- Fixed upright shaft on a column; a lifting arm turns endlessly round it, and air passes up through it.
- Heights from the column's top face.
- 0 to 18: flange, bore 72.05 mm, lower edge chamfered 2.5, with eight M10 threads on an 88 mm circle, open below.
- Below 0: column bore 106 mm through its welded flange, 18 mm thick, then 107 mm in the tube.
- 21 to 31: lip seal for a 72 mm shaft.
- Tapered roller cones, backs outward: 65 × 23 mm with its back at 36, 60 × 23 with its back at 269. The load turns round both.
- Above: M60 × 2 lock nut, 11 mm, on a 1.5 mm washer with an 8 mm tab.
- 152.5: a 22.5 mm friction plug, hollowed to 29.5 mm radius.
- 324 to 351: cap bore 30.6 mm.
- Air: G1/2 fitting below, G1/4 union at 351.
- Tilting: 2.9 kN m in service, 3.3 in test; 1.8 kN down.
- 120 a year.

The arm's moment travels round this shaft, so fatigue decides. Under the lower cone the section is 65 mm with a 19.2 mm air bore: 2.9 kN m / 26,760 mm³ = 108 MPa before the notch effect. I use quenched and tempered 42CrMo4, turned, with the R1.5 fillet there and the R2.5 at the head both ground. The flange's chamfer clears the larger one.

A 25 mm thick head sits in the column's bore and is drawn up against the flange by eight M10 screws. In the test the worst one sees 4 × 3.3 kN m / (8 × 88 mm) = 19 kN, below a normal preload of about 28.

Both cone seats are 0.02 mm oversize, because a turning load would make a loose ring creep. Between them the shaft tapers to a 59 mm waist for the plug, below the upper seat's diameter.

Air bores from both ends meet inside. The lower port is sunk 7 mm so that the drills reach each other.

CAD program (build123d, mm):

```python
"""Shoulder spindle. z = 0 lies 21 mm above the column's top face, and z points up."""

import math
from collections import namedtuple
from build123d import *

Thread = namedtuple("Thread", "d pitch core")
G14 = Thread(13.157, 1.337, 11.8)  # ISO 228 air ports
G12 = Thread(20.955, 1.814, 19.2)  # ISO 228 air ports
CLEAR = {4: 4.5, 5: 5.5, 6: 6.6, 8: 9, 10: 11, 12: 13.5, 20: 22}
PORT_DEPTH = 12
COLUMN_TOP = 2750
FLANGE_T = 18
SPIGOT_D = 106
SPIGOT_PLAY = 0.6  # leaves room for the flanges' shrinkage in welding
Bearing = namedtuple("Bearing", "d outer width cup")
LockNut = namedtuple("LockNut", "thread outer width washer tab")
Hub = namedtuple("Hub", "z length bore foot bearing nut land seal lower span fit radius turn")
PRESS = 0.02
B32012 = Bearing(60, 95, 23, 17.5)
B32013 = Bearing(65, 100, 23, 17.5)
KM12 = LockNut(Thread(60, 2, 58), 80, 11, 1.5, 8)
SHOULDER = Hub(2771, 285, 86, B32013, B32012, KM12, 72, 0, 15, 210, PRESS, 1.5, 20)
CAP_H = 45
NOSE_D = 30  # spindles
KEYWAY_DEPTH = 2.5
WAIST = 0.5
WAIST_SLOPE = 20  # length of the taper into the waist for each millimetre of depth
SPINDLE_HEAD_PCD = 88
SPINDLE_HEAD_T = 25
SPINDLE_HEAD_R = 2.5  # fillet at the head; the flange's bore is chamfered to clear it
PORT_RECESS_D, PORT_RECESS_H = 36, 7  # sinks the head's port, so that the airway's two drills meet
TOP = (Align.CENTER, Align.CENTER, Align.MAX)
UP = (0, 0, 1)
DOWN = (0, 0, -1)
EAST = (1, 0, 0)
FAR = (0, 1, 0)
Bore = namedtuple("Bore", "at faces d depth thread tapped", defaults=(None, 0))


def polar(radius, angle):
    return radius * math.cos(math.radians(angle)), radius * math.sin(math.radians(angle))


def circle_of(diameter, count):
    """Bolt positions that straddle the centre lines."""
    return [polar(diameter / 2, (k + 0.5) * 360 / count) for k in range(count)]


def facing(origin, way, across=None):
    """A place whose z axis points that way."""
    return Location(Plane(origin, x_dir=across or (FAR if way[0] else EAST), z_dir=way))


def tap_hole(at, faces, thread, tapped, depth=None):
    return Bore(at, faces, thread.core, depth or tapped + 3 * thread.pitch, thread, tapped)


def drill(bores):
    """Cuts drillings into the part that is being built."""
    for bore in bores:
        with Locations(facing(bore.at, bore.faces)):
            Cylinder(bore.d / 2, bore.depth, align=TOP, mode=Mode.SUBTRACT)
            if bore.thread:
                Cylinder(bore.thread.d / 2, bore.tapped, align=TOP, mode=Mode.SUBTRACT)


HEAD_HOLES = circle_of(SPINDLE_HEAD_PCD, 8)
SPIGOT_R = (SPIGOT_D - SPIGOT_PLAY) / 2


def levels(hub):
    """Back of the lower cone, back of the upper cone, end of the nut's thread, top of the spindle's nose, the brake's axis."""
    upper = hub.lower + hub.span + hub.bearing.width
    return hub.lower, upper, upper + hub.nut.width + 4, hub.length + CAP_H, (hub.lower + upper) / 2


def journal(hub):
    """A spindle's outline from the lower cone's shoulder up: seat, taper, waist, seat, thread, nose."""
    lower, upper, end, top, _ = levels(hub)
    r, width, nose = hub.bearing.d / 2, hub.bearing.width, NOSE_D / 2
    foot, seat, waist = (hub.foot.d + PRESS) / 2, r + hub.fit / 2, r - WAIST
    taper = WAIST_SLOPE * (hub.foot.d / 2 - waist)
    return [(foot, lower), (foot, lower + width + 1), (waist, lower + width + 1 + taper), (waist, upper - width - 3), (seat, upper - width - 1),
            (seat, upper - 3), (r, upper - 2), (r, end - 1.5), (r - 1.5, end),
            (nose, end), (nose, top - 1), (nose - 1, top), (0, top)]


def keyway(hub):
    """The slot for the tab washer: width, floor, centres of its lower and upper round ends."""
    _, upper, end, *_ = levels(hub)
    return hub.nut.tab + 0.2, hub.bearing.d / 2 - KEYWAY_DEPTH, upper - 2, end


HEAD_TOP = COLUMN_TOP - SHOULDER.z
HEAD_FOOT = HEAD_TOP - SPINDLE_HEAD_T
HEAD_PORT = HEAD_FOOT + PORT_RECESS_H
HEAD_STEP = HEAD_TOP - FLANGE_T  # below it the head is turned down to clear the column's bore
SHOULDER_SPINDLE = [(0, HEAD_PORT), (PORT_RECESS_D / 2, HEAD_PORT), (PORT_RECESS_D / 2, HEAD_FOOT + 0.5), (PORT_RECESS_D / 2 + 0.5, HEAD_FOOT),
                    (SPIGOT_R - 1.5, HEAD_FOOT), (SPIGOT_R - 1, HEAD_FOOT + 0.5), (SPIGOT_R - 1, HEAD_STEP), (SPIGOT_R, HEAD_STEP + 1),
                    (SPIGOT_R, HEAD_TOP - 0.5), (SPIGOT_R - 0.5, HEAD_TOP), (SHOULDER.land / 2, HEAD_TOP),
                    (SHOULDER.land / 2, SHOULDER.lower - 2), (SHOULDER.land / 2 - 0.5, SHOULDER.lower), *journal(SHOULDER)]
SHOULDER_ROOTS = {(SHOULDER.land / 2, HEAD_TOP): SPINDLE_HEAD_R, journal(SHOULDER)[0]: SHOULDER.radius}
SHOULDER_AIRWAY = [tap_hole((0, 0, HEAD_PORT), DOWN, G12, 16, 228), tap_hole((0, 0, levels(SHOULDER)[3]), UP, G14, PORT_DEPTH, 141)]
SHOULDER_BOLTS = [Bore((x, y, HEAD_FOOT), DOWN, CLEAR[10], SPINDLE_HEAD_T) for x, y in HEAD_HOLES]
hub = SHOULDER
section = SHOULDER_SPINDLE
roots = SHOULDER_ROOTS
bores = SHOULDER_AIRWAY + SHOULDER_BOLTS

width, floor, start, end = keyway(hub)
with BuildPart() as part:
    with BuildSketch(Plane.XZ) as sketch:
        Polygon(*section, align=None)
        for root, radius in roots.items():
            fillet(sketch.vertices().sort_by_distance((*root, 0))[0], radius)
    revolve(axis=Axis.Z)
    drill(bores)
    with BuildSketch(Plane((0, floor, 0), x_dir=UP, z_dir=FAR)):
        with Locations(((start + end) / 2, 0)):
            SlotCenterToCenter(end - start, width)
    extrude(amount=2 * KEYWAY_DEPTH, mode=Mode.SUBTRACT)

result = part.part
```
